- Purpose: holds closed microtubes and heats them evenly, up to 120 °C. It is taken out for washing and autoclaving at 121 °C.
- Tubes: at least 20 of 1.5 ml (10.8 mm across, 40 long, tapering over the last 18), 12 of 0.5 ml (7.9 across) and 32 of 0.2 ml (17° cone, 6.0 shoulder). Gloved fingers need about 25 mm between the largest.
- Datum: centre of the underside, which sits on a flat hot plate.
- From the plate: 4 mm dowels with 0.4 mm end chamfers at (−37.5, 0) and (62.5, 0), standing 15.5; a 3 mm probe at (−12.5, 0), standing 12; an M3 thread at (12.5, 0) for a 35 mm screw.
- An M4 × 30 thumb screw lifts it once that screw is out.
- Surround: an opening of 150 × 99, its deck up to 29 above the datum. The block must not touch it.
- Heating: 200 W, which also warm the aluminium plates under the block, 0.45 kg; 80 K in well under 15 minutes.
- Yearly need: 1,500.

Aluminium 6061 conducts well and mills cleanly; black anodising stands washing. At 146 × 95 mm the block clears the opening by 2 mm a side.

Wells lie on a 12.5 mm grid: 24 large ones 25 mm apart, with 15 medium and 37 small between them. The large bores are 11.1 mm, the medium 8.1, both with conical floors. The small wells taper from 6.3 to 3.0 over 11 mm, which is 17 degrees, so the tube's cone touches metal along most of its length. The large wells are 30.5 deep; 34 mm of height leaves a 3.5 mm floor.

Dowel and probe holes lie under small wells, which are only 14 deep. The dowel holes' 1.8 mm lead-ins catch a block that is 2 mm off to one side.

The screw's head sinks 3.5 mm. Its 3.3 mm hole is tapped M4 down to 12 mm, so one hole both holds and lifts. The block weighs 1.1 kg and the plates under it 0.45 kg: 1.55 × 900 × 80 / 200 is 558 s, or 9.3 minutes before losses.

CAD program (CadQuery, mm):

```python
"""Block. z = 0 is its top; the brief's datum, the underside, lies at z = -34."""

from math import radians, tan
import cadquery as cq

BLOCK = (146, 95)
BLOCK_R = 2
BLOCK_EDGE = 0.5
BLOCK_H = 34
PITCH, LEAD_IN = 12.5, 0.5
LARGE = (11.1, 11, 5, 27.5, 30.5)  # tube 1.5 hole, depths
MEDIUM = (8.1, 8, 4, 19.5, 22)  # tube 0.5 hole, depths
SMALL = (6.3, 0, 3, 11, 14)  # tube 0.2 hole, 17 degrees included, depths
SCREW_AT, SCREW_SINK = (PITCH, 0), (6.3, 3.5)
GRID = [(i, j) for j in range(-3, 4) for i in range(-5, 6)[:: 1 if j % 2 else -1]]
WELLS = {  # 24 large, 15 medium and 37 small ones
    LARGE: [(i * PITCH, j * PITCH) for i, j in GRID if i % 2 and j % 2],
    MEDIUM: [(i * PITCH, j * PITCH) for i, j in GRID if not i % 2 and not j % 2],
    SMALL: [(i * PITCH, j * PITCH) for i, j in GRID if (i + j) % 2 and (i * PITCH, j * PITCH) != SCREW_AT],
}
LIFTER_D = 4
LIFTER_TAP = 12
PITCHES = {3: 0.5, 4: 0.7, 5: 0.8}
DOWELS = [(-3 * PITCH, 0), (5 * PITCH, 0)]
DOWEL_HOLE = (4.2, 16.5, 1.8)
SENSOR_AT = (-PITCH, 0)
PROBE_HOLE = (3.3, 13, 0.8)


def revolved(*outline):
    """A round body from its half section, as (radius, z)."""
    return cq.Workplane("XZ").polyline(outline).close().revolve(360, (0, 0), (0, 1))


def well_radius(well, depth):
    bore, start, tip, end, _ = well
    return (bore + (tip - bore) * max(depth - start, 0) / (end - start)) / 2


def point_of(d):
    """The length of a 118 degree drill's point."""
    return d / 2 / tan(radians(59))


def blind(d, depth, lead_in):
    """A drilled hole with a chamfered mouth, going up from z = 0."""
    return revolved((0, 0), (d / 2 + lead_in, 0), (d / 2, lead_in), (d / 2, depth), (0, depth + point_of(d)))


block = (
    cq.Workplane("XY")
    .rect(*BLOCK)
    .extrude(-BLOCK_H)
    .edges("|Z")
    .fillet(BLOCK_R)
    .faces(">Z")
    .chamfer(BLOCK_EDGE)
)
for well, places in WELLS.items():
    bore, start, tip, end, depth = well
    mouth = well_radius(well, LEAD_IN)
    wall = [(mouth + LEAD_IN, 0), (mouth, -LEAD_IN)] + [(bore / 2, -start)] * (start > 0)
    hole = revolved((0, 0), *wall, (tip / 2, -end), (tip / 2, point_of(tip) - depth), (0, -depth))
    block = block.cut(cq.Workplane("XY").pushPoints(places).eachpoint(hole))

block = (
    block.pushPoints([SCREW_AT])
    .cboreHole(LIFTER_D - PITCHES[LIFTER_D], *SCREW_SINK)
    .pushPoints([SCREW_AT])
    .hole(LIFTER_D, LIFTER_TAP)
)
for places, hole in (DOWELS, DOWEL_HOLE), ([SENSOR_AT], PROBE_HOLE):
    underside = cq.Workplane("XY", origin=(0, 0, -BLOCK_H))
    block = block.cut(underside.pushPoints(places).eachpoint(blind(*hole)))

result = block
```
